- Palm of a life-size posable right hand. It stands on its flat wrist face and carries five digits.
- Datum, mm: wrist face z = 0, x toward the thumb, y toward the back.
- Finger pins, index to little: x 22.3, 3.9, −14.5, −32.9; y 0; z 103.5, 103.2, 102.8, 102.5. Fingers lean 3° toward −x; pins turned 1° (index), −1.5° (others) about z.
- Thumb pin: (33.5, −27, 48.5), front to back, dipping 16° forward. The open thumb leans 30° out.
- Each pin's leaf has a tenon 13 × 5.5, from 5 in front of the pin to 8 behind, ending 26 below.
- Balls Ø14, little 12.5, thumb 15; shafts Ø16, 14.5, 18.
- Straight digits stop on a face 4.5 below the pin. They bend 106°, little 108°, thumb 92°.
- Load: 15 N, any direction, 100.5 from a finger pin.
- Pale gold metal look; indoors, 30–70% humidity; 300 a year.

A palm that only has to look like metal can be lacquered beech, and a router carves these free curves from one block without a mould.

Each pin gets a spot face 4.5 mm below it, a cup 0.3 mm larger in radius than the ball, and a mortise of 13.1 × 5.8 mm. The mortise corners have a 2.8 mm radius, so a cutter can reach them. About 17 mm of flank keeps the sideways push near 3 MPa on the wood.

The top falls 26° to the front, and its edge is rounded 6.5 mm. A finger bent past level rests there in a trough 0.1 mm larger in radius than its shaft. The thumb swings along the wall of its own trough, so that one has 0.5 mm.

The front is flat from 23.5 mm up to a crease at 59 mm and then slants back, thinning the palm toward the knuckles. A full, oval mound carries the thumb's seat, and its foot widens the wrist face to about 44 × 43 mm for standing.

CAD program (build123d, mm):

```python
"""Right palm."""

import math
from collections import namedtuple
from build123d import *

RIM = 4.5  # from the pin down to the rim of the piece below, on which the shoulder stops
CUP_PLAY = 0.3  # air between ball and cup
COPE_PLAY = 0.4  # air round the piece below when the hinge is fully bent
Leaf = namedtuple("Leaf", "radius front back thick end edge corner key_d keys ribs")
FINGER_LEAF = Leaf(radius=6.25, front=5, back=5, thick=4.5, end=14, edge=1.5, corner=1.6, key_d=3, keys=(10.7,), ribs=(5.5, 3.2))  # in short segments
LONG_LEAF = FINGER_LEAF._replace(end=18, keys=(10.2, 14.7), ribs=(5.5, 7))  # in longer ones
ROOT_LEAF = Leaf(radius=6.75, front=5, back=8, thick=5.5, end=26, edge=2.7, corner=2.8, key_d=5, keys=(13, 20), ribs=(6.4, 12))  # in the palm
RIB_H = 0.1
TENON_PLAY = 0.1  # over the tenon's edges and ribs, which set it true; the glue line is 0.15 on each face
WELL = 0.2  # in the middle of the mortise's floor, for the scar of the leaf's gate; the tenon seats on both sides of it
PAD_LENGTH, PAD_AXIS, PAD_OVER = 1.9, 1.15, 0.3  # fingertip pad: length and place of its axis in radii; stand-off in mm
NAIL_LENGTH = 1.5
NAIL_DEPTH = 0.5
NAIL_EDGE_D = 3.175


class Size:
    """The sizes of one hinge, worked out from the digit's diameter; ball and shoulder are radii."""

    def __init__(self, diameter, ball, shoulder, slot_root, pin_length, pin_floor=None):
        self.ball, self.shoulder, self.pin_length = ball, shoulder, pin_length
        self.slot_root = slot_root  # the slot's corners are round, so that no split starts there
        self.blind = pin_floor is not None
        self.pin_end = pin_floor or pin_length / 2
        self.radius = diameter / 2
        self.cup = ball + CUP_PLAY
        self.cope = self.radius + COPE_PLAY
        self.round_end = (RIM ** 2 + (self.radius - shoulder) ** 2) / (2 * (self.radius - shoulder))  # from the shaft to the shoulder
        self.land = max(self.radius, math.hypot(shoulder, RIM)) + CUP_PLAY  # spot face, in which the shoulder swings
        self.pad = PAD_LENGTH * self.radius
        self.pad_axis = PAD_AXIS * self.radius
        self.pad_radius = self.pad_axis + self.radius + PAD_OVER
        self.nail = NAIL_LENGTH * self.radius
        self.nail_path = self.radius - NAIL_DEPTH + NAIL_EDGE_D / 2


FINGER = Size(16, ball=7, shoulder=7.5, slot_root=1.6, pin_length=12, pin_floor=6)
LITTLE = Size(14.5, ball=6.25, shoulder=7, slot_root=1.6, pin_length=12, pin_floor=5.5)
THUMB = Size(18, ball=7.5, shoulder=7.75, slot_root=2, pin_length=16)
SEGMENTS = {
    "first segment": (FINGER, 30, 8, LONG_LEAF),
    "second segment": (FINGER, 25.5, 7.5, FINGER_LEAF),
    "long segment": (FINGER, 33.5, 8, LONG_LEAF),
    "fingertip": (FINGER, 33.5, 7.5, None),
    "little first segment": (LITTLE, 26, 7.5, FINGER_LEAF),
    "little second segment": (LITTLE, 25, 7, FINGER_LEAF),
    "little fingertip": (LITTLE, 25, 7, None),
    "thumb segment": (THUMB, 32, 10, LONG_LEAF),
    "thumb tip": (THUMB, 33.5, 10, None),
}
DIGITS = {
    "thumb": ("thumb segment", "thumb tip"),
    "index": ("first segment", "second segment", "fingertip"),
    "middle": ("long segment", "long segment", "fingertip"),
    "ring": ("first segment", "second segment", "fingertip"),
    "little": ("little first segment", "little second segment", "little fingertip"),
}
WRIST = (-16.5, 20, -25, 16.5, 16)  # x from, x to, y from, y to, length of the rounded corners along x
HEEL = (-35, 34.5, -17.5, 16.5, 22)  # the back of the hand is flat
CROWN = (-41, 31.5, -17.5, 14, 22)
CROWN_Z = 105
CROWN_BACK_R = (13, 14.5)  # the crown's back corners are fuller, and stand solid behind the index and the little finger
CORNER_DEPTH = 15  # of the rounded corners along y
MOUND = [(7, -7, 16.5, 19), (14.5, -7.5, 26, 17.5), (18, -10.5, 30.5, 17), (18, -13, 31.5, 16.5), (7, -7, 21, 13)]  # x, y, half length, half width
MOUND_START = -2  # height of the first oval; the others follow at even steps
BROW_Y, BROW_Z = -8, 94  # the upper front slants back from a crease in the flat front, through this point
SCOOP_R = 10  # between that slant and the thumb's seat
TOP_DROP, TOP_SLOPE, TOP_EDGE_R = 5.5, 26, 6.5  # top face: under the knuckle pins, falling to the front
KNUCKLE_X, KNUCKLE_Z, KNUCKLE_PITCH, KNUCKLE_RISE = -5.3, 103, 18.4, 1  # middle of the row; it rises toward the index
LEAN = -3  # all four fingers lean alike, so that they stay apart however far they curl
SPLAY = {"index": 1, "middle": -1.5, "ring": -1.5, "little": -1.5}  # each hinge turned about its finger, toward the thumb
RUN_OUT = {"index": (0, 60), "little": (180, 105)}  # the outer spot faces run out through the side over these angles, up to a wall of 2 mm
RUN_OUT_L = 15  # from the pin into the open
THUMB_X, THUMB_Y = 33.5, -27
TROUGH_EDGE = 3.2
THUMB_TROUGH = (-2, 26, 0.5)  # the lacquered thumb swings clear of its wall
FINGER_TROUGH = (3.5, 18, 0.1)  # a shallow stop face
THUMB_PROUD = 2  # root pin above the seat
MOUND_TURN, MOUND_FULL = -44, 2.4  # the mound's ovals point to the thumb; 2 would be an ellipse
KNUCKLE_RANGE = {"index": 106, "middle": 106, "ring": 106, "little": 108}
THUMB_OUT = 30  # the open thumb leans this far from upright, clear of the fist
THUMB_IN = 70  # the shut one lies across the palm, this far from square to its seat
Hand = namedtuple("Hand", "side finish stand turn heel_z crease_z mound_step thumb_z thumb_forward seat_out pose")
HANDS = {
    "Right": Hand(
        side=1, finish="#c9a562 metallic paint", stand=(-64.5, 15), turn=-12,
        heel_z=23.5, crease_z=59, mound_step=17.5, thumb_z=48.5, thumb_forward=16, seat_out=8,
        pose={"index": (43, 16, 15), "middle": (19, 10, 15), "ring": (39, 19, 17), "little": (36, 53, 18), "thumb": (71, 33)}),
    "Left": Hand(
        side=-1, finish="#8a4519 metallic paint", stand=(102.5, -21), turn=-52,
        heel_z=27.5, crease_z=63, mound_step=20.5, thumb_z=61, thumb_forward=3, seat_out=0,
        pose={"index": (34, 53, 23), "middle": (45, 49, 16), "ring": (51, 37, 22), "little": (27, 46, 15), "thumb": (72, 71)}),
}


def thumb_frame(hand, side, out):
    """On the thumb's root pin, leaning away from the palm by that angle; side is -1 on the mirrored palm."""
    return Pos(side * THUMB_X, THUMB_Y, hand.thumb_z) * Rot(hand.thumb_forward, side * out, -90 * side)


def root_frame(hand, digit, side):
    """Where a straight digit's first hinge lies on the palm."""
    if digit == "thumb":
        return thumb_frame(hand, side, THUMB_OUT)
    along = KNUCKLE_PITCH * (1.5 - list(SPLAY).index(digit))
    return Pos(side * (KNUCKLE_X + along), 0, KNUCKLE_Z + along * math.tan(math.radians(KNUCKLE_RISE))) * Rot(0, side * LEAN, side * SPLAY[digit])


def root_range(hand, digit):
    return KNUCKLE_RANGE.get(digit, THUMB_OUT - hand.seat_out + THUMB_IN)


def mortise_size(leaf):
    """Along the pin, and from front to back."""
    return leaf.thick + 2 * RIB_H + TENON_PLAY, leaf.front + leaf.back + TENON_PLAY


def socket(size, leaf):
    """The room for a hinge in the piece below it: spot face, cup and mortise."""
    (thick, wide), middle = mortise_size(leaf), (leaf.back - leaf.front) / 2
    with BuildPart() as room:
        with BuildSketch(Plane.XY.offset(-RIM)):
            Circle(size.land)
        extrude(amount=2 * size.radius)
        Sphere(size.cup)
        with BuildSketch():
            with Locations((0, middle)):
                RectangleRounded(thick, wide, leaf.corner)
        extrude(amount=-leaf.end)
        with Locations((0, middle, -leaf.end)):
            Cylinder(leaf.corner, 2 * WELL)
    return room.part


def run_out(angles):
    """The sector through which an outer knuckle's spot face opens to the side."""
    with BuildPart() as room:
        with BuildSketch(Plane.XY.offset(-RIM)):
            Polygon((0, 0), *(Vector(RUN_OUT_L, 0).rotate(Axis.Z, angle) for angle in sorted(angles)), align=None)
        extrude(amount=2 * RIM)
    return room.part


def palm_section(z, x0, x1, y0, y1, corner, back_radii=()):
    """Flat in front and behind, with a quarter ellipse at each corner, or a quarter circle at the two back ones."""
    front = [(corner, CORNER_DEPTH)] * 2
    radii = ([(r, r) for r in back_radii] or front) + front
    places = [(x1, y1, -1, -1), (x0, y1, 1, -1), (x0, y0, 1, 1), (x1, y0, -1, 1)]
    with BuildSketch(Plane.XY.offset(z)) as section:
        with BuildLine():
            arcs = [EllipticalCenterArc((x + i * a, y + j * b), a, b, start_angle=90 * k, arc_size=90) for k, ((x, y, i, j), (a, b)) in enumerate(zip(places, radii))]
            for arc, following in zip(arcs, arcs[1:] + arcs[:1]):
                Line(arc @ 1, following @ 0)
        make_face()
    return section.sketch


def mound_section(z, x, y, half_length, half_width):
    """A full oval; its seam lies inside the palm."""
    def swell(value):
        return math.copysign(abs(value) ** (2 / MOUND_FULL), value)

    turns = [math.radians(180 + 30 * k) for k in range(12)]
    with BuildSketch(Plane((x, y, z)).rotated((0, 0, MOUND_TURN))) as section:
        with BuildLine():
            Spline([(half_length * swell(math.cos(t)), half_width * swell(math.sin(t))) for t in turns], periodic=True)
        make_face()
    return section.sketch


def envelope(hand):
    """The flat cuts of the palm and their roundings: wrist face, thumb seat, slanted front and top."""
    slant = Plane((0, BROW_Y, BROW_Z), z_dir=(0, hand.crease_z - BROW_Z, BROW_Y - HEEL[2]))
    seat = Plane(thumb_frame(hand, 1, hand.seat_out)).offset(-THUMB_PROUD)
    top = Plane(Pos(KNUCKLE_X, 0, KNUCKLE_Z - TOP_DROP) * Rot(0, -KNUCKLE_RISE, 0) * Rot(TOP_SLOPE, 0, 0))
    block = dict(length=120, width=100, height=130, align=(Align.CENTER, Align.CENTER, Align.MIN))
    with BuildPart() as waste:
        Box(**block)
        split(bisect_by=slant)
        split(bisect_by=seat)
    with BuildPart() as kept:
        Box(**block)
        add(waste.part, mode=Mode.SUBTRACT)
        split(bisect_by=top, keep=Keep.BOTTOM)
        scoop, brow = kept.faces().filter_by(slant)[0].edges().sort_by(SortBy.LENGTH)[-2:].sort_by(Axis.Z)
        fillet(scoop, SCOOP_R)
        fillet(kept.edges().sort_by_distance(brow.center())[0], TOP_EDGE_R)
    return kept.part


def trough_sizes(digit):
    return THUMB_TROUGH if digit == "thumb" else FINGER_TROUGH


def trough(size, start, end, play):
    """The hollow in which a fully bent digit comes to rest, along z."""
    with BuildPart() as room:
        with Locations((0, play, start)):
            Cylinder(size.radius + play, end - start, align=(Align.CENTER, Align.CENTER, Align.MIN))
        fillet(room.edges().filter_by(GeomType.CIRCLE), TROUGH_EDGE)
    return room.part


name = "Right"
sockets = True

hand = HANDS[name]
with BuildPart() as piece:
    # wrist, heel and body
    loft([palm_section(0, *WRIST), palm_section(hand.heel_z, *HEEL), palm_section(CROWN_Z, *CROWN, CROWN_BACK_R)], ruled=True)
    # thumb mound
    loft([mound_section(MOUND_START + k * hand.mound_step, *oval) for k, oval in enumerate(MOUND)])
    add(envelope(hand), mode=Mode.INTERSECT)
    if sockets:
        for digit, kinds in DIGITS.items():
            size, root = SEGMENTS[kinds[0]][0], root_frame(hand, digit, 1)
            with Locations(root * Rot(root_range(hand, digit), 0, 0)):
                add(trough(size, *trough_sizes(digit)), mode=Mode.SUBTRACT)
            with Locations(root):
                add(socket(size, ROOT_LEAF), mode=Mode.SUBTRACT)
                if digit in RUN_OUT:
                    add(run_out(RUN_OUT[digit]), mode=Mode.SUBTRACT)
    if hand.side < 0:
        mirror(about=Plane.YZ, mode=Mode.REPLACE)

result = piece.part
```
